Small air cylinders push the gripping arms of a lifting tool along its beam. Each needs a bracket: four per tool, 320 a year, for left and right alike.

The datum is the beam's flat side. The cylinder lies parallel to it, its axis 34 mm away. It has an M22 nose ahead of a 30 mm shoulder, and a nut of 32 mm across flats clamps it. The beam has two M6 threads in line at the axis's height, 20 and 38 mm back from the face on which the nut sits. The screws' heads must stay clear of the cylinder.

Push and pull are 90 N at most, some 200,000 times a year. The nose already carries its rod when it is fitted, and there is little room ahead of it, so it should go in from the side.

With 90 N at 34 mm the bracket sees about 3 Nm, so a folded strip will do. I laser-cut it from 5 mm S235, fold it once and zinc plate it. At 40 mm wide the fold is stressed to 18 MPa.

Both legs are 56 mm long. One lies on the beam with two 6.6 mm holes. The other stands out and carries the cylinder in a slot 22.5 mm wide, open at the outer edge. Its round end stops the nose with the axis at 34 mm. The cylinder slides in sideways, and its shoulder and nut clamp on the steel left on each side of the slot. That is 8.75 mm wide, and the 30 mm shoulder covers the inner 3.75 mm of it.

The M6 heads end 11 mm from the beam, and the cylinder's shoulder starts at 19 mm. Slot and holes lie on the strip's middle line, so the same bracket turned round serves the other side.

CAD program (build123d, mm):

```python
"""Cylinder angle. Its origin is the outer corner: x runs along the beam, y away from it. The cylinder slides into an open slot."""

from build123d import *

CLEAR = {4: 4.5, 5: 5.5, 6: 6.6, 8: 9, 10: 11, 12: 13.5, 16: 17.5, 20: 22}
BEAM_W = 60
PUSH_Y = 64
ANGLE_W, ANGLE_T, ANGLE_L, ANGLE_HOLES, NOSE_HOLE = 56, 5, 40, (20, 38), 22.5
DOWN = (Align.CENTER, Align.CENTER, Align.MAX)
CUT = Mode.SUBTRACT


def outline(points, plane=Plane.XY):
    """A closed sketch. A third number rounds that corner, or chamfers it if it is negative."""
    with BuildSketch(plane) as sketch:
        with BuildLine():
            Polyline(*[p[:2] for p in points], close=True)
        face = make_face(mode=Mode.PRIVATE).face()
        add(face if face.normal_at().Z > 0 else -face)
        for x, y, size in (p for p in points if len(p) > 2):
            corner = sketch.vertices().sort_by_distance((x, y, 0))[0]
            fillet(corner, size) if size > 0 else chamfer(corner, -size)
    return sketch.sketch


def facing(x, y, z, way):
    """A place whose z axis points that way."""
    return Location(Plane((x, y, z), z_dir=way))


def holes(d, places, depth):
    with Locations(*places):
        Cylinder(d / 2, depth, align=DOWN, mode=CUT)


w, t = ANGLE_W, ANGLE_T
with BuildPart() as angle:
    extrude(outline([(0, 0, 2 * t), (w, 0), (w, t), (t, t, t), (t, w), (0, w)]), ANGLE_L / 2, both=True)
    with BuildSketch(Plane.YZ), Locations((PUSH_Y - BEAM_W / 2 + w / 2, 0)):
        SlotCenterToCenter(w, NOSE_HOLE)
    extrude(amount=t, mode=CUT)
    holes(CLEAR[6], [facing(x, 0, 0, (0, -1, 0)) for x in ANGLE_HOLES], t)

result = angle.part
```
